- Hooks a stove's open lid to a raised wind panel, so that the wind can neither shut the lid nor push it back.
- Datums: the inner face of the lid's side wall, and the lid's lower edge. The wall is flat for 19 mm in from that edge.
- Panel: a 1 mm sheet, square to the lid's wall, about 17 mm beyond the lid's edge, which leans 9 to 10 degrees to the sheet. Its keyhole has an opening 16 x 7 mm, the 16 lying along the lid's edge, and from it a slot 7 mm wide.
- Once hooked, the slot lies between 1 and 7 mm in from the lid's wall.
- With the lid shut, the part hangs down inside the stove's case, whose wall has its inner face 4 mm in from the lid's. A notch 24 mm long in the cooktop lets it pass.
- Load: up to 20 N either way, square to the lid's edge.
- Warm, wet, bare to the hand. 120,000 a year.

The lid's wall is outside the case and the hook has to drop inside it, so a flat strip would strike the rim. The strip is therefore jogged inward by 5 mm, which clears the case's wall by 1 mm and brings the hook into line with the panel's slot.

Beyond the lid's edge it ends in a T, 24 mm out. The head is 12 mm wide and passes the 16 mm opening. The neck is 5 mm wide, easy in the 7 mm slot, and 5 mm long: the sheet and the lean of the lid's edge take just over 3 mm of that, and the rest allows for play in hinges and panel. Behind it the strip widens to 18 mm, more than the opening. So the head holds the lid one way and the shoulders the other.

Stainless 430, 1 mm thick, needs no coating that the panel would scrape off. The jog turns 20 N into 100 Nmm on an 18 mm width, about 33 MPa. It is stamped in a progressive die, tumbled, and held by two 3 mm rivets, 9 mm apart.

CAD program (CadQuery, mm):

```python
"""Catch."""

import math

import cadquery as cq

SIDES = (-1, 1)
RIVET_HOLE = 3.2
CATCH_W = 18
CATCH_T = 1
CATCH_JOG = 5
CATCH_OUT = 24
CATCH_RIVETS = 9
CATCH_RIVET_Z = 13

CATCH_SECTION = [(19, 0), (7, 0), (7 - CATCH_JOG, CATCH_JOG), (-CATCH_OUT, CATCH_JOG)]
CATCH_HALF = [(19, CATCH_W / 2, 2), (9 - CATCH_OUT, CATCH_W / 2, 1), (9 - CATCH_OUT, 2.5, 0.8), (4 - CATCH_OUT, 2.5, 0.8), (4 - CATCH_OUT, 6, 1), (-CATCH_OUT, 6, 2)]


def edge_at(x, y, z):
    """Selects the edge whose middle is at the point."""
    return cq.selectors.NearestToPointSelector((x, y, z))


# The upper face of the sheet turns its 45 degree corners this much further along
shift = CATCH_T * math.tan(math.radians(22.5))
upper = [
    (-CATCH_OUT, CATCH_JOG + CATCH_T),
    (7 - CATCH_JOG + shift, CATCH_JOG + CATCH_T),
    (7 + shift, CATCH_T),
    (19, CATCH_T),
]

# Bent sheet, with the inside and then the outside of both bends rounded
sheet = (
    cq.Workplane("XZ")
    .polyline(CATCH_SECTION + upper)
    .close()
    .extrude(CATCH_W, both=True)
)
for (x, z), r in [
    (CATCH_SECTION[2], CATCH_T),
    (upper[2], CATCH_T),
    (upper[1], 2 * CATCH_T),
    (CATCH_SECTION[1], 2 * CATCH_T),
]:
    sheet = sheet.edges(edge_at(x, 0, z)).fillet(r)

# Flat outline with the rivet holes
outline = [(x, y) for x, y, r in CATCH_HALF] + [(x, -y) for x, y, r in CATCH_HALF[::-1]]
blank = (
    cq.Workplane("XY")
    .polyline(outline)
    .close()
    .pushPoints([(CATCH_RIVET_Z, s * CATCH_RIVETS / 2) for s in SIDES])
    .circle(RIVET_HOLE / 2)
    .extrude(10, both=True)
)
for x, y, r in CATCH_HALF:
    for s in SIDES:
        blank = blank.edges(edge_at(x, s * y, 0)).fillet(r)

result = sheet.intersect(blank)
```
